- Connects a turning spindle to a crossbar that carries a drone's camera. Datum: the spindle's front face, with its axis level.
- The spindle has a 25 mm face with a spigot 12 mm across and 1.5 mm high. Four M3 screws enter it from the front on a 19 mm circle, at 45° to the upright; their heads are 5.7 mm across.
- The crossbar sits in two clamps. Their upright feet are 8 x 34 mm, centred 15 mm left and right of the axis. M3 screws come through them from the front, 13 mm above and below the axis.
- A fixed boss, 44 mm across, lies 1 mm behind the datum.
- The camera's overhang gives about 6 N m in a 2 g pull-up, while the spindle rolls 45° each way.
- 30 a year.

With only 1 mm behind the spindle's face there is no room for nuts or screw heads. The clamp screws therefore go into threads in the plate itself, which calls for metal. I mill it from aluminium, 4 mm thick, and anodise it.

The overhang pulls on the clamp screws across 26 mm: 6 N m / 26 mm, shared by two, is 115 N each, and about 150 N on one screw at full roll. Four millimetres of M3 thread in aluminium holds that easily.

The outline is 40 x 36 mm, 1 mm beyond the clamps' feet on each side. At its 4 mm corners the tips of the feet stand out by 0.2 mm, which does no harm. A 12.1 mm hole centres the plate on the spigot. The four spindle screws sit between the feet, where their heads have 1.4 mm to spare, so the plate is fixed to the spindle first and the clamps follow.

CAD program (CadQuery, mm):

```python
"""Roll plate, lying flat: z = 0 is on the spindle's face, z points to the front and y up."""

import math
import cadquery as cq

M3 = 3
M3_CLEAR = 3.2
LEAD_IN = 0.3
GM_BELL_PCD = 19
GM_PILOT_HOLE = 12.1
GRIP_L = 34
GRIP_W = 8
GRIP_BOLTS = 26
ROLL_PLATE_T, ROLL_PLATE_CORNER, CROSS_GRIP_Y = 4, 4, 15


def polar(radius, angle):
    return radius * math.cos(math.radians(angle)), radius * math.sin(math.radians(angle))


def ring_of(diameter, count=4, start=45):
    """Places on a bolt circle."""
    return [polar(diameter / 2, start + k * 360 / count) for k in range(count)]


def corners(x, y):
    return [(x, y), (-x, y), (-x, -y), (x, -y)]


BELL_SCREWS = ring_of(GM_BELL_PCD)
CROSS_BOLTS = corners(CROSS_GRIP_Y, GRIP_BOLTS / 2)

plate = (
    cq.Workplane("XY")
    .rect(2 * CROSS_GRIP_Y + GRIP_W + 2, GRIP_L + 2)
    .extrude(ROLL_PLATE_T)
    .edges("|Z")
    .fillet(ROLL_PLATE_CORNER)
    .cut(cq.Workplane("XY").circle(GM_PILOT_HOLE / 2).extrude(ROLL_PLATE_T))
    .edges("%CIRCLE")
    .edges(cq.selectors.RadiusNthSelector(-1))
    .chamfer(LEAD_IN)
    .cut(cq.Workplane("XY").pushPoints(BELL_SCREWS).circle(M3_CLEAR / 2).extrude(ROLL_PLATE_T))
    .cut(cq.Workplane("XY").pushPoints(CROSS_BOLTS).circle(M3 / 2).extrude(ROLL_PLATE_T))
)

result = plate
```
